- Holds three phase contacts as one plug, insulates them from a motor's steel frame and seals the slot they pass through.
- Datum: the frame's top face; x across from the shaft, depths down.
- Slot: 3.4 mm wide with round ends, from x -3.7 to 4.9; upper edge chamfered 0.3 mm.
- Contacts at x -2, 0.6 and 3.2: barrels 1.5 mm across, from 0.2 mm above the face down to 2.5 mm; each has a 1.8 mm collar whose top is at depth 1.25. Their pins push into sockets below. Swapped phases would turn the motor wrongly.
- Wires: 1.3 mm over the insulation, leaving upward.
- A cover screwed on above is hollow over the slot; its inside spans x -4.4 to 8.4. Only its two screw bosses, 6.1 mm wide, press down on the grommet, to 0.8 mm over the face. Their screws are at x -3.5 and 7.5, 3.8 mm behind the slot's middle line.
- Frame about 78 °C; IP55 wanted. 12,000 a year.

Sealing, insulating and holding the contacts all happen in the same slot, so one piece of nitrile rubber does them together. It is pressed in a simple mould.

The body is 0.2 mm larger than the slot on every side and 1.25 mm deep, with a chamfer to lead it in. Its underside bears on the contacts' collars, so pushing the grommet home also pushes the three pins into their sockets. Holes of 1.4 mm grip the 1.5 mm barrels, but a barrel dented by its crimp is no sure seal. The wires are therefore sealed above the barrels, in holes of 1.1 mm, which squeeze their 1.3 mm insulation by 0.2 mm. Holes of the wires' own size would have no squeeze and wouldn't seal round them.

A rim 1 mm thick reaches 0.5 mm past the slot, over its chamfered edge. The cover's bosses press it down by 0.2 mm, but only at one corner and on the ear described below. That holds the grommet down and makes no seal on top. The slot's edge is sealed by the body alone, squeezed from 3.8 to 3.4 mm, about a tenth; a spray test must show whether that is enough for IP55.

The three contacts are evenly spaced, so a symmetrical plug could go in reversed and swap two phases. An ear on one side, out to x 7.8, prevents that: reversed, it would keep the cover from closing.

The model, in FreeCAD:

```python
"""Power grommet.

Z = 0 is the frame's top face, with Z up. Y runs across from the shaft, as x does in the brief; X runs along the shaft, toward its front end, from the slot's middle line.
BARREL_Y is measured up from the shaft's axis, which lies SIDE / 2 below the face.
"""

import FreeCAD as App
import Part
from FreeCAD import Vector

SIDE = 28
LEAD_IN = 0.3
WIRE_SLOT_W = 3.4
PHASE_X = {"U": -2, "V": 0.6, "W": 3.2}
BARREL_D = 1.5
BARREL_Y = (11.5, 14.2)
POWER_WIRE_D = 1.3
POWER_GROMMET_T, POWER_GROMMET_DEPTH, POWER_GROMMET_RIM, POWER_GROMMET_EAR, POWER_SQUEEZE = 1, 1.25, 0.5, (2.4, 7.8), 0.2
WIRE_SLOT_X = PHASE_X["U"], PHASE_X["W"]


def wire_slot(grow=0.0):
    """The slot over the sockets, about their line; it is long across the shaft, on Y."""
    r = WIRE_SLOT_W / 2 + grow
    y0, y1 = WIRE_SLOT_X
    return Part.Face(Part.Wire([
        Part.LineSegment(Vector(r, y0, 0), Vector(r, y1, 0)).toShape(),
        Part.Arc(Vector(r, y1, 0), Vector(0, y1 + r, 0), Vector(-r, y1, 0)).toShape(),
        Part.LineSegment(Vector(-r, y1, 0), Vector(-r, y0, 0)).toShape(),
        Part.Arc(Vector(-r, y0, 0), Vector(0, y0 - r, 0), Vector(r, y0, 0)).toShape(),
    ]))


def grommet_rim():
    """The power grommet's rim, with the ear that keys it and lies under the cover's far boss."""
    width, reach = POWER_GROMMET_EAR
    rim = wire_slot(POWER_GROMMET_RIM).extrude(Vector(0, 0, POWER_GROMMET_T))
    ear = Part.makeBox(width, reach, POWER_GROMMET_T, Vector(-WIRE_SLOT_W / 2, 0, 0))
    corners = [e for e in ear.Edges if abs(e.CenterOfMass.z - POWER_GROMMET_T / 2) < 0.01]
    return rim.fuse(ear.makeFillet(POWER_GROMMET_RIM, corners)).removeSplitter()


# The body of the power lead's plug: it holds the three contacts, and lines and seals the frame's slot. The wire holes are 0.2 smaller than the wires, to seal round them.
# Drawn free; the slot squeezes the body's width by a tenth, and the cover's bosses squeeze the rim under them by a fifth
grommet = wire_slot(POWER_SQUEEZE).extrude(Vector(0, 0, -POWER_GROMMET_DEPTH))
grommet = grommet.makeChamfer(LEAD_IN, [e for e in grommet.Edges if e.CenterOfMass.z < -POWER_GROMMET_DEPTH + 0.01])
grommet = grommet.fuse(grommet_rim()).removeSplitter()
for x in PHASE_X.values():
    seat = Vector(0, x, BARREL_Y[1] - SIDE / 2)
    grommet = grommet.cut(Part.makeCylinder(POWER_WIRE_D / 2 - 0.1, POWER_GROMMET_T, seat))
    grommet = grommet.cut(Part.makeCylinder(BARREL_D / 2 - 0.05, 2 * POWER_GROMMET_DEPTH, seat, Vector(0, 0, -1)))

result = grommet.removeSplitter()
Part.show(result)
```
